On top of a machine body's 1.5 mm steel deck stand a hood's right pivot and the stop that catches the hood as it springs open. Both need a firm anchorage under the deck, tied to a 1.5 mm bulkhead below. Measure x to the right from the bulkhead's left face and y forward from the body's rear face. The pivot's M6 screws are at x 46, y 15 and 60; the stop's are at x -25.5 and 2.5, both y 22. The stop overhangs the rear edge and takes 1 kN downward at x -11.5, y -23. The deck's underside is flat from y 3 forward, and an 8 mm nut sits under it at x -39, y 52. The M6 x 16 stop screws pass through 9.5 mm before they reach the anchorage. One per machine, 300 machines a year.

The stop tips about the deck's rear edge. With 26 mm from that edge to the load and 19 mm to the screws, 1 kN becomes 1,000 x 26 / 19 = 1.4 kN of pull on two M6 screws. The deck alone would offer them one and a half threads.

I use one plate for all four screws, 91 x 69 x 8 mm, in S235 so that it welds to deck and bulkhead. The stop screws have 6.5 mm left for thread, just over their own diameter, and 8 mm of plate takes it all. The plate reaches across the bulkhead to both sides, so the pivot and the stop share the same stiff support.

Its rear edge starts where the deck becomes flat, and its left edge stops at x -33, clear of the nut. The outline is laser cut with 4 mm corners. The four holes are then drilled and tapped, and masked when the body is coated.

The part in FreeCAD (millimetres):

```python
"""Hinge pad. It ties the hood's right pivot and its opening stop to the bulkhead.

The places below run from the body's left end and from its front: the bulkhead's left face is at x 604, the body's rear face at y 625.
The finished pad's origin is the left front corner of its top face, the brief's x -33, y 72; its y runs to the rear and its z up.
"""

import FreeCAD as App
import Part
from FreeCAD import Vector

SIDES = (-1, 1)
HOOD_X = (50, 625)
HOOD_L = HOOD_X[1] - HOOD_X[0]
HOOD_MID = sum(HOOD_X) / 2
SUPPORT_GAP = 1
SUPPORT_Y = (553, 622)
SUPPORT_BOLT_OUT, SUPPORT_BOLT_Y = 24, (565, 610)
SUPPORT_X = [HOOD_MID + s * (HOOD_L / 2 + SUPPORT_GAP) for s in SIDES]
SUPPORT_BOLTS = [(x + s * SUPPORT_BOLT_OUT, y) for x, s in zip(SUPPORT_X, SIDES) for y in SUPPORT_BOLT_Y]
ANCHOR_X = 585
ANCHOR_T = 15
STOP_Y = 648
STOP_AT = (ANCHOR_X + ANCHOR_T / 2, STOP_Y)
STOP_HOLES = [(s * 14, -45) for s in SIDES]
STOP_SCREWS = [(STOP_AT[0] + u, STOP_AT[1] + v) for u, v in STOP_HOLES]
HINGE_PAD_X, HINGE_PAD_T, HINGE_PAD_SCREWS = (571, 662), 8, SUPPORT_BOLTS[2:] + STOP_SCREWS  # under the deck


def panel(u0, u1, v0, v1, start, end, radius):
    """A rectangle between limits."""
    box = Part.makeBox(u1 - u0, v1 - v0, end - start, Vector(u0, v0, start))
    return box.makeFillet(radius, [e for e in box.Edges if e.BoundBox.ZLength > (end - start) / 2])


def holes(d, start, end, centres):
    return [Part.makeCylinder(d / 2, end - start, Vector(x, y, start)) for x, y in centres]


p = panel(*HINGE_PAD_X, *SUPPORT_Y, -HINGE_PAD_T, 0, 4)
p = p.cut(holes(6, -HINGE_PAD_T, 0, HINGE_PAD_SCREWS))

result = p.translated(Vector(-HINGE_PAD_X[0], -SUPPORT_Y[0], 0))
Part.show(result)
```
